A door glass hangs on a level channel, and this part runs along that channel at the end of a lifting arm. It has to carry the channel and must not come out of it sideways.

It turns on a fixed 7.94 mm pin. Taking the arm's face as datum, the pin's 11.5 mm head begins at 8.4 mm. The channel has a 12.5 mm slot between two lips, each 2 mm thick, with their middle plane 4.2 mm from the datum. Behind the lips the channel is hollow, and its end is open for entry.

Expect 40 N of glass in daily use and 240 N when someone pulls the window down. Travel along the channel is about 75 mm. Grease is applied once, and rainwater gets in. 20,000 a year.

A grooved roller both carries the lips and keeps them from sliding off. The groove is 12 mm in diameter, 0.5 mm less than the slot, so the roller bears on one lip at a time and can turn. Its floor is 3 mm wide for the 2 mm lips.

The rim inside the channel is 14.5 mm across. Even with one lip resting on the groove's floor, the rim still overlaps the other by 0.75 mm. The rim on the arm's side is 17 mm.

Width is 8 mm, which leaves 0.4 mm between arm and pin head. The 8.1 mm bore runs freely on the pin, and 240 N over 7.94 × 8 mm is only 3.8 MPa.

It is turned from free-cutting steel 11SMnPb30 in one chucking, then zinc plated. The groove's sides slope outward, so the tool enters easily.

CAD program (CadQuery, mm):

```python
"""Roller.

z = 0 is its end toward the arm, and lies 0.2 mm from the arm's face when the end play is shared equally.
"""

import cadquery as cq

ROLLER_BORE, ROLLER_BACK_D, ROLLER_FRONT_D, ROLLER_CHAMFER = 8.1, 17, 14.5, 0.3
ROLLER_W, ROLLER_RIM, GROOVE_D, GROOVE_W = 8, 1.5, 12, 3  # takes the lips of the sash channel


def roller_corners():
    flank = (ROLLER_W - GROOVE_W) / 2
    return [(ROLLER_BORE / 2, 0), (ROLLER_BACK_D / 2, 0), (ROLLER_BACK_D / 2, ROLLER_RIM), (GROOVE_D / 2, flank),
            (GROOVE_D / 2, flank + GROOVE_W), (ROLLER_FRONT_D / 2, ROLLER_W - ROLLER_RIM),
            (ROLLER_FRONT_D / 2, ROLLER_W), (ROLLER_BORE / 2, ROLLER_W)]


roller = (
    cq.Workplane("XZ")
    .polyline(roller_corners())
    .close()
    .revolve(360, (0, 0, 0), (0, 1, 0))
    .faces(">Z")
    .edges(cq.selectors.RadiusNthSelector(-1))
    .chamfer(ROLLER_CHAMFER)
)

result = roller
```
